Each leg of a roller fork is an aluminium flat, 30 mm deep and 6 mm thick, that needs stiffening against side loads. Seen from above, with the pivot as datum along the arm and the centre plane across it, the leg's outer face runs from (40.3, 30) to a knee at (85, 101.5) of 13 mm outside radius, then parallel to the arm to a ring 78 mm in diameter centred at 176. That ring's outer face takes screw heads and must stay free. The leg's foot is welded to the fork's root, a box whose side face lies 30 mm from the centre plane and runs from the leg back past the pivot; the rib can stand on it. The roller can push one leg sideways with 216 N at the ring's centre. A 5 mm cable lies along the outside, and everything must stay within 122 mm of the centre plane. Outdoor use; 24 pieces a year.

At the leg's foot the side load makes 216 N × 133 mm = 29 N·m. A bare 30 × 6 flat would have 160 MPa there, more than the 150 or so that welded and aged 6061 can be trusted with.

A rib on edge along the outer face cures that with little metal. At 5 mm thick and 9 mm high it brings the crest to about 105 MPa and the leg's inner face to about 45. The weld along the leg lies close to the neutral axis, where stress is low. The rib's foot must be welded to the root too, on both sides and round its heel, for there the weld takes the crest's full 105 MPa.

The outline is laser-cut from 5 mm 6061 plate to follow the leg round its 13 mm knee, so nothing is bent. It ends at 132.5 mm, 4.5 mm short of the ring, with a sloped tip rounded on the mill. The crest is 110.5 mm from the centre plane, so the cable on top still fits.

CAD program (FreeCAD, mm):

```python
"""Fork rib."""

import FreeCAD as App
import Part
from FreeCAD import Vector
from math import radians, sin, tan

ARM_HALF = 30
LEG_T, LEG_OUT, LEG_KNEE, LEG_BEND, LEG_R = 6, 101.5, 85, 58, 7
RIB_T, RIB_H, RIB_TIP = 5, 9, 132.5
LEG_FOOT = LEG_KNEE - (LEG_OUT - ARM_HALF) / tan(radians(LEG_BEND))


def rounded(*corners):
    """A polygon; a third number rounds that corner."""
    points = [Vector(c[0], c[1], 0) for c in corners]
    starts, ends, arcs = [], [], []
    for i, c in enumerate(corners):
        p = points[i]
        if len(c) == 2:
            starts.append(p)
            ends.append(p)
            continue
        r = c[2]
        back = (points[i - 1] - p).normalize()
        ahead = (points[(i + 1) % len(points)] - p).normalize()
        half = back.getAngle(ahead) / 2
        middle = p + (back + ahead).normalize() * (r / sin(half) - r)
        starts.append(p + back * (r / tan(half)))
        ends.append(p + ahead * (r / tan(half)))
        arcs.append((i, Part.Arc(starts[i], middle, ends[i]).toShape()))
    arcs = dict(arcs)
    edges = []
    for i in range(len(points)):
        if i in arcs:
            edges.append(arcs[i])
        edges.append(Part.LineSegment(ends[i], starts[(i + 1) % len(points)]).toShape())
    return Part.Face(Part.Wire(edges))


def rib_outline():
    slant = radians(LEG_BEND)
    # the 45 degree nose runs on past the tip, where the slot ends it
    return rounded((LEG_FOOT, ARM_HALF), (LEG_KNEE, LEG_OUT, LEG_R + LEG_T), (RIB_TIP + 1, LEG_OUT), (RIB_TIP - 8, LEG_OUT + RIB_H, 4),
                   (LEG_KNEE - RIB_H * tan(slant / 2), LEG_OUT + RIB_H, 10), (LEG_FOOT - RIB_H / sin(slant), ARM_HALF))


def slot():
    """The rib's thickness, with a round end at the tip."""
    r = RIB_T / 2
    a, b = Vector(0, 0, -r), Vector(RIB_TIP - r, 0, -r)
    c, d = Vector(RIB_TIP - r, 0, r), Vector(0, 0, r)
    wire = Part.Wire([
        Part.LineSegment(a, b).toShape(),
        Part.Arc(b, Vector(RIB_TIP, 0, 0), c).toShape(),
        Part.LineSegment(c, d).toShape(),
        Part.LineSegment(d, a).toShape(),
    ])
    return Part.Face(wire).extrude(Vector(0, LEG_OUT + 2 * RIB_H, 0))


outline = rib_outline()
outline.translate(Vector(0, 0, -RIB_T))
rib = outline.extrude(Vector(0, 0, 2 * RIB_T)).common(slot())

result = rib
Part.show(result)
```
